- Raises and lowers a measuring head: a worm wheel turns this part, which drives a brass rack on the head.
- Datum: the floor of the slide's dovetail. "Front" is toward the rack, "behind" is into the fixed block.
- Rack: module 1, 20°, pitch line 12 mm from the shaft's axis, teeth from 1 to 12 mm in front. The recess for the gear is 12 mm deep and reaches 15 mm from the axis on the side away from the rack.
- Bearings in the block: 10 mm bores from 0 to 10 and from 25.5 to 30 mm behind.
- Worm wheel: hub from 10.1 to 24 mm behind, bore 10, keyway for a 3 x 3 x 12 key. It goes on from behind and must be held endwise.
- Load: 115 N of weight at the rack, plus the slide's friction. At a stop, a slip clutch limits the torque here to about 7 N m.
- Hand speed, greased. 40 needed yearly.

Gear and shaft are one piece, since the gear sits overhung in front of its bearings and a separate joint there would only add play. It is turned from 42CrMo4, the teeth are hobbed and the keyseat is milled.

With the pitch line 12 mm away, module 1 gives 24 teeth. Their tips reach 13 mm, 2 mm clear of the recess. The gear is 10.9 mm wide and stops 0.1 mm short of the floor. It meets the rack over 10 mm. At the clutch's limit the tooth force is 7000/12 = 583 N, and the root stress is about 583/(10 x 0.337) = 173 MPa, which suits steel.

The shaft is 9.97 mm for both bearings and the hub, so the wheel slides on from behind. The keyseat, 1.8 deep, leaves 8.2 mm: 16 x 7000/(π x 8.2³) = 65 MPa in torsion. A groove of 7 mm diameter right behind the hub takes a retaining clip. It lies beyond the key, so it carries no drive torque.

The part in build123d (millimetres):

```python
"""Lift pinion. z = 0 is the dovetail's floor."""

import math
from build123d import *

RIGHT = (1, 0, 0)
BACK = (0, 1, 0)
UP = (0, 0, 1)
EDGE = 0.5  # broken edge and lead-in
MODULE, PRESSURE_ANGLE, BACKLASH = 1, 20, 0.08
WORM_D = 16
CROWN_Y = (210, 242)
SLIDE_Y = (151, CROWN_Y[0])
DOVETAIL_Y = (162, 180)
KNOB_Z = 614
LIFT_WHEEL_TEETH = 30
LIFT_PINION_TEETH = 24
LIFT_Z = KNOB_Z - (WORM_D + LIFT_WHEEL_TEETH * MODULE) / 2
LIFT_SHAFT_D = 10
LIFT_HUB_Y = (190.1, 204)
LIFT_KEY = (3, 12, 1.8)
CLIP_GROOVE, CLIP_D, CLIP_T = 7, 14, 0.9  # DIN 6799
CLIP_Y = LIFT_HUB_Y[1]
RACK_Y = (168, 179)


def facing(point, z_way, x_way=None):
    """A place whose z points along z_way."""
    return Plane(point, x_dir=x_way or (BACK if z_way[0] else RIGHT), z_dir=z_way).location


def polar(r, degrees):
    return r * math.cos(math.radians(degrees)), r * math.sin(math.radians(degrees))


def size(span):
    return span[1] - span[0]


def less(span, origin):
    return span[0] - origin, span[1] - origin


def on_lift(y, x_way=UP):
    return facing((0, y, LIFT_Z), BACK, x_way)


LIFT_KEY_AT = Pos(0, sum(LIFT_HUB_Y) / 2, LIFT_Z + LIFT_SHAFT_D / 2 - LIFT_KEY[2])
CUT = Mode.SUBTRACT


def across(axis, at):
    return {"X": Plane.YZ.offset(at), "Y": Plane.XZ.offset(-at), "Z": Plane.XY.offset(at)}[axis]


def pad(sketch, axis, span, mode=Mode.ADD, place=Location()):
    """Extrudes a sketch along an axis."""
    way = (Rot(*place.orientation) * Pos({"X": RIGHT, "Y": BACK, "Z": UP}[axis])).position
    extrude(place * (across(axis, min(span)) * sketch), abs(size(span)), dir=way, mode=mode)


def outline(*corners):
    """A polygon; a third number rounds that corner."""
    with BuildSketch() as sketch:
        with BuildLine():
            Polyline([corner[:2] for corner in corners], close=True)
        make_face()
        for u, v, *radius in corners:
            if any(radius):
                fillet(sketch.vertices().sort_by_distance((u, v, 0))[0], radius[0])
    return sketch.sketch


def discs(d, *places):
    with BuildSketch() as sketch, Locations(*places or [(0, 0)]):
        Circle(d / 2)
    return sketch.sketch


def slot(start, end, width):
    with BuildSketch() as sketch:
        SlotCenterPoint((Vector(start) + Vector(end)) / 2, end, width)
    return sketch.sketch


def turn(*profile, mode=Mode.ADD):
    """Revolves (diameter, z) points about Z; the profile is closed along the axis."""
    points = [(0, profile[0][1]), *[(d / 2, *rest) for d, *rest in profile], (0, profile[-1][1])]
    revolve(Plane.XZ * outline(*points), Axis.Z, mode=mode)


def shaft(start, *steps, edge=EDGE, blend=()):
    """A stepped round along Z with chamfered ends; each step is (diameter, z of its end). The corners in `blend` are rounded."""
    begins = [start + edge, *[z for _, z in steps[:-1]]]
    ends = [*begins[1:], steps[-1][1] - edge]
    flanks = [(d, z, EDGE * ((d, z) in blend)) for (d, _), span in zip(steps, zip(begins, ends)) for z in span]
    turn((steps[0][0] - 2 * edge, start), *flanks, (steps[-1][0] - 2 * edge, steps[-1][1]))


def key_shape(width, length, *_):
    return slot((0, (width - length) / 2), (0, (length - width) / 2), width)


def gear(teeth):
    """An involute gear's outline, with a tooth on +x."""
    pitch_r, angle = teeth * MODULE / 2, math.radians(PRESSURE_ANGLE)
    base_r, root_r, tip_r = pitch_r * math.cos(angle), pitch_r - 1.25 * MODULE, pitch_r + MODULE

    def half_tooth(r):
        roll = math.acos(min(base_r / r, 1))
        return math.degrees((math.pi * MODULE / 2 - BACKLASH) / (2 * pitch_r) + math.tan(angle) - angle - math.tan(roll) + roll)

    radii = max(base_r, root_r), pitch_r, tip_r
    edges = []
    for k in range(teeth):
        middle, step = 360 / teeth * k, 360 / teeth
        rising, falling = ([polar(r, middle + side * half_tooth(r)) for r in (root_r, *radii)] for side in (-1, 1))
        for flank in (rising, falling):
            edges.append(Edge.make_three_point_arc(*flank[1:]))
            if base_r > root_r:
                edges.append(Edge.make_line(*flank[:2]))
        edges += [Edge.make_line(rising[-1], falling[-1]), Edge.make_line(falling[0], polar(root_r, middle + step - half_tooth(root_r)))]
    return Face(Wire(edges))


groove, end = less((CLIP_Y, SLIDE_Y[1]), DOVETAIL_Y[1])
with BuildPart() as pinion:
    shaft(-2, (LIFT_SHAFT_D - 0.03, end - EDGE))
    pad(gear(LIFT_PINION_TEETH), "Z", (-size(RACK_Y), -0.1))
    pad(discs(CLIP_D) - discs(CLIP_GROOVE), "Z", (groove, groove + CLIP_T + 0.05), CUT)
    pad(key_shape(*LIFT_KEY), "Z", (0, LIFT_KEY[0]), CUT, on_lift(DOVETAIL_Y[1]).inverse() * LIFT_KEY_AT)

result = pinion.part
```
